The front half of a toy robot's left forearm and fist holds plug-in accessories of up to 16 g. Its datum is the middle of a cross pin at the elbow, 6.4 mm across and 18 mm long, which belongs to the upper arm and lies half in this part. The upper arm's tongue, 8.8 mm thick, reaches in with the pin, and the forearm must stay bent 24° forward from it. With the arm hanging, the upper arm's round end, 14.8 mm across, is centred 9.9 mm above the datum and 2.7 mm inboard and leans 24° outward; the forearm's mouth must clear it. Accessories have a peg 5 mm across and 10 mm long, with a 3.5 × 1 mm O-ring centred 7.6 mm along it; they enter from the front, 43.5 mm below the datum and 0.5 mm inboard, and must turn and pull out by hand. The rear half is screwed on from behind with 2.3 mm screws, 12 and 29 mm down and 5 and 7 mm outboard. The thigh passes 13 mm inboard. A 90 N pull on the forearm puts 45 N on this half. Yearly: 100,000.

ABS takes the tapping screws and the fine relief of a fist, and the half is moulded with 1.5 mm walls. The armour spike outboard of the elbow is hollowed from the parting to the same walls: solid, it would be up to about 4 mm thick, and its faces would sink. Its hollow runs into that of the forearm, and the rear half covers it.

The accessory socket runs in the direction in which the mould opens, so a plain core pin forms it. It is 5.25 mm wide at the mouth and tapers to 5.1 mm where the O-ring sits. That squeezes the 1 mm ring to about 0.8 mm, enough to hold the accessory and still let it turn. A flared mouth leads the ring in, and a 1.6 mm vent lets the air escape, so the peg seats fully.

At the elbow a half-round groove of 6.5 mm takes the cross pin, with a rib near each end of it. Two more ribs are cut at 24° to bear on the tongue, and these fix the bend.

Two bosses take the screws. Spigots on them, 1 mm long, line up the rear half. Shallow lines mark fingers and armour.

The model, in FreeCAD:

```python
"""Left forearm front.

x is measured from the robot's middle plane, so the middle of the cross pin lies at (62, 0, 0).
The parting is at y = 0, the front is toward -y, and z runs up along the forearm.
"""

import math

import FreeCAD as App
import Part
from FreeCAD import Vector

FRONT = -1  # the side of the parting
WALL = 1.5
DRAFT = 0.8  # degrees, bosses and ribs
PIN_DRAFT = 0.6  # bores, pegs and deep pockets
SHELL_DRAFT = 1.5
FAR = 60  # a length that reaches out of any shell
PLAY = 0.1
SEAM_W, SEAM_DEPTH = 0.5, 0.35  # panel lines
PILOT_D = 1.9
BOSS_D, SPIGOT_D, SPIGOT_L = 4.6, 4.4, 1
BICEP_AT, BICEP_TILT = (52.8, 146.5), 24
BICEP = ((0, 7.8), (5.8, 8.7), (6.8, 8.7), (7.4, 7.4), (16, 7.4))  # length, radius
ELBOW_X, ELBOW_Z, ELBOW_BEND = 62, 122, 24
TONGUE_DEPTH = 4.4
KEY_D = 6.4
KEY_L = 18
SADDLE_XS, SADDLE_Z, SADDLE_T = (59, 63), (-7, 4.6), 1.4  # ribs that clamp the tongue and fix the bend
FOREARM = ((-37.5, 74, 81, 7.5, 6, 2.4), (-33.5, 65, 83.4, 12.3, 10.2, 2.5), (-28, 55, 84.4, 14.2, 12.6, 2.5), (-20.5, 52.5, 84.8, 14.2, 14.2, 2.4), (-12, 50.7, 82.3, 13.2, 14, 2.3),
           (-3, 50, 78, 12.1, 12, 2.2), (4, 50.6, 73.5, 11.2, 8.6, 2.2), (9.5, 52, 68, 10.6, 4.4, 2.2), (15, 54.5, 65, 10.2, 3, 2.2))  # each row begins with its height from the elbow
FIST = ((-52.6, 57, 70.5, 11.5, 4.5, 3.5), (-51.2, 54.8, 73.3, 15, 7, 4), (-47, 53.6, 75.8, 17, 8.8, 4), (-39.5, 53.6, 77.4, 17, 9.6, 4), (-31.5, 56, 77.6, 12.6, 9.6, 3.6), (-25, 60, 75, 9, 8, 3))
FINGER_LINES = (((66, -47.6), (76, -47.6)), ((66.5, -52), (66.5, -48.4)), ((61, -52), (61, -48.8)), ((71.5, -51.5), (71.5, -48.4)))
FOREARM_LINES = (((56, -23), (79, -30)), ((64, 7), (65.5, -1)), ((70, -9.5), (79, -13)))  # wrist band and armour joints
THUMB_AT, THUMB_D = (71, -42.5), 7
SPIKE_PARTING = ((68.6, 0, 13.8), (70.6, 0, 14.2), (78, 0, 5), (83.6, 0, -9.5), (77, 0, -9.5), (69.5, 0, 3))
SPIKE_EDGE = ((69.8, 1.8, 13), (74.8, 5, 2.5), (80.6, 5.5, -9), (76, 7, -9), (70, 5.5, 2.5))
FOREARM_SCREWS = ((67, -12), (69, -29))
GRIP_AT = (61.5, -43.5)
GRIP_D = 5
GRIP_BORE = 5.25
GRIP_L = 10
GRIP_MOUTH = 17.6
GRIP_VENT = 1.6  # lets the air out of the socket


def slope(degrees):
    return math.tan(math.radians(degrees))


def polar(r, degrees, origin=(0, 0)):
    return origin[0] + r * math.cos(math.radians(degrees)), origin[1] + r * math.sin(math.radians(degrees))


def oblong(x0, x1, z0, z1):
    return (x0, z0), (x1, z0), (x1, z1), (x0, z1)


def stroke(a, b, width=SEAM_W):
    """The outline of a line from a to b."""
    dx, dz = polar(width / 2, math.degrees(math.atan2(b[1] - a[1], b[0] - a[0])) + 90)
    return (a[0] + dx, a[1] + dz), (a[0] - dx, a[1] - dz), (b[0] - dx, b[1] - dz), (b[0] + dx, b[1] + dz)


def grown(outline, by):
    """The outline with each side moved outward."""
    points = [Vector(p[0], p[1], 0) for p in outline]
    sense = math.copysign(1, sum(a.cross(b).z for a, b in zip(points, points[1:] + points[:1])))
    out = []
    for k, p in enumerate(points):
        a, b = (p - points[k - 1]).normalize(), (points[(k + 1) % len(points)] - p).normalize()
        moved = p + Vector(a.y + b.y, -a.x - b.x, 0) * (sense * by / (1 + a.dot(b)))
        out.append((moved.x, moved.y))
    return out


def contour(outline, y):
    """A closed wire of lines, at y."""
    points = [Vector(p[0], y, p[1]) for p in outline]
    return Part.makePolygon(points + points[:1])


def slab(outline, start, end, draft=0):
    """A prism along Y on an outline in XZ, that leans in by draft from start to end."""
    if not draft:
        return Part.Face(contour(outline, start)).extrude(Vector(0, end - start, 0))
    return Part.makeLoft([contour(outline, start), contour(grown(outline, -abs(end - start) * slope(draft)), end)], True, True)


def post(at, start, end, d, draft=0):
    """A round bar that leans in by draft, laid as slab lays its prism."""
    base, way, long = Vector(at[0], start, at[1]), Vector(0, end - start, 0), abs(end - start)
    if draft:
        return Part.makeCone(d / 2, d / 2 - long * slope(draft), long, base, way)
    return Part.makeCylinder(d / 2, long, base, way)


def gem(points, inset=0):
    """A faceted half block on the parting. With inset: the room in it, which runs past the parting."""
    points = [Vector(*p) for p in points]
    parting = [p for p in points if abs(p.y) < 1e-6]
    faces, planes = [Part.Face(Part.makePolygon(parting + parting[:1]))], []
    for a, b, c in ((points[i], points[j], points[k]) for k in range(len(points)) for j in range(k) for i in range(j)):
        normal = (b - a).cross(c - a).normalize()
        heights = [normal.dot(p - a) for p in points]
        on_parting = max(abs(p.y) for p in (a, b, c)) < 1e-6
        if on_parting or (max(heights) > 1e-6 and min(heights) < -1e-6):
            continue  # not an outer facet
        faces.append(Part.Face(Part.makePolygon([a, b, c, a])))
        planes.append((a, normal * -1 if max(heights) > 1e-6 else normal))
    block = Part.Solid(Part.Shell(faces))
    if not inset:
        return block
    box = block.BoundBox
    room = Part.makeBox(box.XLength, box.YLength + 2, box.ZLength, Vector(box.XMin, box.YMin - 1, box.ZMin))
    for at, normal in planes:
        beyond = Part.makeBox(2 * FAR, 2 * FAR, FAR, Vector(-FAR, -FAR, 0))
        place = App.Placement(at - normal * inset, App.Rotation(Vector(0, 0, 1), normal))
        room = room.cut(beyond.transformed(place.toMatrix()))
    return room


def bisect(values, v):
    """How many of the rising values are not above v."""
    return sum(1 for value in values if value <= v)


def flowing(rows, count):
    """Rows at even steps, on curves that pass through the given ones and never overshoot them."""
    steps = [math.hypot(b[0] - a[0], max(abs(v - u) for u, v in zip(a[1:5], b[1:5]))) for a, b in zip(rows, rows[1:])]
    rates = [[(v - u) / h for u, v in zip(a, b)] for a, b, h in zip(rows, rows[1:], steps)]
    slopes = [rates[0], *([2 * p * q / (p + q) if p * q > 0 else 0 for p, q in zip(a, b)] for a, b in zip(rates, rates[1:])), rates[-1]]
    run, out = [0], []
    for h in steps:
        run.append(run[-1] + h)
    for i in range(count):
        s = run[-1] * i / (count - 1)
        k = min(bisect(run, s), len(steps)) - 1
        t, h = (s - run[k]) / steps[k], steps[k]
        out.append([(1 + 2 * t) * (1 - t) ** 2 * a + t * (1 - t) ** 2 * h * p + t * t * (3 - 2 * t) * b + t * t * (t - 1) * h * q
                    for a, b, p, q in zip(rows[k], rows[k + 1], slopes[k], slopes[k + 1])])
    return out


def inner_rows(rows, inset, open_top):
    """The rows of the surface that lies inset inside these: a ball of that radius is rolled along each profile."""
    heights = [r[0] for r in rows]

    def row_at(z):
        k = min(max(bisect(heights, z), 1), len(rows) - 1)
        t = min(max((z - heights[k - 1]) / (heights[k] - heights[k - 1]), 0), 1)
        return [a + (b - a) * t for a, b in zip(rows[k - 1], rows[k])]

    low, high = heights[0] + inset, heights[-1] - (-1 if open_top else inset)
    out = []
    for z in [low + (h - heights[0]) * (high - low) / (heights[-1] - heights[0]) for h in heights]:
        ball = [(row_at(z + dz), dr) for dr, dz in (polar(inset, a) for a in range(-90, 91, 6))]
        x0, x1, front, rear = [way * min(way * r[i] - dr for r, dr in ball) for i, way in ((1, -1), (2, 1), (3, 1), (4, 1))]
        if x1 - x0 > 1.5 and min(front, rear) > 0.5:
            out.append([z, x0, x1, front, rear, *row_at(z)[5:]])
    return out


def spline(points, first, last):
    """A smooth cubic edge through the points, at parameters 0, 1, 2 and so on, with the given end derivatives."""
    n = len(points) - 1
    weights, rates = [0], [first]
    for i in range(1, n):
        weights.append(1 / (4 - weights[-1]))
        rates.append(((points[i + 1] - points[i - 1]) * 3 - rates[-1]) * weights[-1])
    rates.append(last)
    for i in range(n - 1, 0, -1):
        rates[i] = rates[i] - rates[i + 1] * weights[i]
    poles = [points[0], points[0] + first * (1 / 3)]
    for i in range(1, n):
        poles.append(points[i] * 2 - points[i + 1] + (rates[i] * 2 + rates[i + 1]) * (1 / 3))
    poles += [points[n] - last * (1 / 3), points[n]]
    curve = Part.BSplineCurve()
    curve.buildFromPolesMultsKnots(poles, [4] + [1] * (n - 1) + [4], [float(k) for k in range(n + 1)], False, 3)
    return curve.toShape()


def section(row, past, lean, tilt):
    """One row as a wire. It leans in from the parting by lean and rises by tilt, which is the draft."""
    z, x0, x1, front, rear, full = row
    middle, half, deep = (x0 + x1) / 2, (x1 - x0) / 2, front + past

    def point(degrees):
        c, s = polar(1, degrees)
        size = (abs(c) ** full + abs(s) ** full) ** (1 / full)
        c, s = c / size, s / size
        y = deep * s - past
        return Vector(middle + (half - min(lean * deep, half / 2) * s) * c, FRONT * y, z + tilt * y)

    points = [point(k * 180 / 14) for k in range(15)]
    first, last = (point(0.1) - points[0]) * (1800 / 14), (points[-1] - point(179.9)) * (1800 / 14)
    return Part.Wire([spline(points, first, last), Part.LineSegment(points[-1], points[0]).toShape()])


def skin(rows, inset=0, open_top=False):
    """The smooth body through the rows, in front of the parting. With inset it is smaller all round, and runs past the parting and past its open top."""
    fine = flowing(rows, 120)
    count = min(max(2 * len(rows), 8), 30)
    rows = flowing(inner_rows(fine, inset, open_top) if inset else fine, count)
    wires = []
    for k, row in enumerate(rows):
        a, b = rows[max(k - 1, 0)], rows[min(k + 1, count - 1)]
        steep = min(math.hypot(1, max(abs(b[1] - a[1]), abs(b[2] - a[2])) / (b[0] - a[0])), 3)
        t = k / (count - 1)
        tilt = slope(DRAFT) * ((1 - t) - t * (not open_top))
        wires.append(section(row, 0.5 if inset else 0, slope(SHELL_DRAFT) * steep, tilt))
    return Part.makeLoft(wires, True, False, False, 8)


def seams(lines, rows, open_top=False):
    """Cutters for panel lines in a body."""
    cutters = [slab(stroke(*line), -FRONT, FRONT * 32, -PIN_DRAFT) for line in lines]
    return cutters[0].fuse(cutters[1:]).cut(skin(rows, SEAM_DEPTH, open_top))


def tube(at, start, end, d, bore, draft=DRAFT):
    """A boss that thickens from start toward the wall at end."""
    return post(at, start, end, d, -draft).cut(post(at, start, end, bore, min(draft, PIN_DRAFT)))


def bosses(places):
    """What a screw joint takes from the room of the half shell: cored bosses."""
    return [tube(at, -FRONT * 2, FRONT * 32, BOSS_D, PILOT_D) for at in places]


def spigots(places):
    return [tube(at, 0, -FRONT * SPIGOT_L, SPIGOT_D, PILOT_D, 0) for at in places]


FOREARM_PLACE = App.Placement(Vector(0, 0, ELBOW_Z), App.Rotation(Vector(1, 0, 0), -ELBOW_BEND))


def forearm_form(inset=0):
    return skin(FOREARM, inset, True).fuse(skin(FIST, inset))


def above_cuff():
    """What lies beyond the forearm's mouth, which is square to the bicep."""
    cuff_end = polar(BICEP[-1][0] + 0.6, BICEP_TILT - 90, BICEP_AT)
    beyond = slab([polar(a, BICEP_TILT, polar(b, BICEP_TILT + 90, cuff_end)) for a, b in oblong(-30, 30, 0, 30)], -30, 30)
    return beyond.transformed(FOREARM_PLACE.inverse().toMatrix())


def make_left_forearm_front():
    spike = [*SPIKE_PARTING, *((x, FRONT * y, z) for x, y, z in SPIKE_EDGE)]
    key_ribs = [slab(oblong(x - SADDLE_T / 2, x + SADDLE_T / 2, -KEY_D, KEY_D / 2 + SADDLE_T), -FRONT, FRONT * 20, -DRAFT)
                for x in (ELBOW_X - KEY_L / 2 + 1.2, ELBOW_X + KEY_L / 2 - 1.2)]
    between = slab(oblong(0, 2 * ELBOW_X, 0, 2 * ELBOW_Z), -FRONT * FAR, FRONT * TONGUE_DEPTH)
    between = between.transformed(FOREARM_PLACE.inverse().toMatrix())
    saddles = [slab(oblong(x - SADDLE_T / 2, x + SADDLE_T / 2, *SADDLE_Z), -FRONT, FRONT * 20, -DRAFT).cut(between) for x in SADDLE_XS]
    socket = post(GRIP_AT, GRIP_L - GRIP_MOUTH + WALL + 0.5, -20, GRIP_D + 2 * WALL, -DRAFT)

    room = forearm_form(WALL)
    room = room.fuse(gem(spike, WALL))  # a solid spike would sink
    room = room.cut([*bosses(FOREARM_SCREWS), *key_ribs, *saddles, socket])

    half = forearm_form()
    half = half.cut(seams(FOREARM_LINES, FOREARM, True))
    half = half.cut(above_cuff())
    half = half.fuse(gem(spike))
    half = half.cut(seams(FINGER_LINES, FIST))
    half = half.fuse([post(GRIP_AT, -12, -GRIP_MOUTH, GRIP_D + 2 * WALL), post(THUMB_AT, -12, -GRIP_MOUTH + 0.3, THUMB_D, 5)])
    half = half.cut(room)
    half = half.cut(Part.makeCylinder((KEY_D + PLAY) / 2, KEY_L, Vector(ELBOW_X - KEY_L / 2, 0, 0), Vector(1, 0, 0)))
    half = half.fuse(spigots(FOREARM_SCREWS))
    half = half.cut([post(GRIP_AT, -GRIP_MOUTH, GRIP_L + 0.2 - GRIP_MOUTH, GRIP_BORE, PIN_DRAFT),
                     post(GRIP_AT, -GRIP_MOUTH, 1 - GRIP_MOUTH, GRIP_BORE + 0.6, 30),
                     post(GRIP_AT, -GRIP_MOUTH, 0, GRIP_VENT),
                     post(THUMB_AT, 0.9 - GRIP_MOUTH, -FAR, THUMB_D / 2)])
    return half.removeSplitter()


result = make_left_forearm_front()
Part.show(result)
```
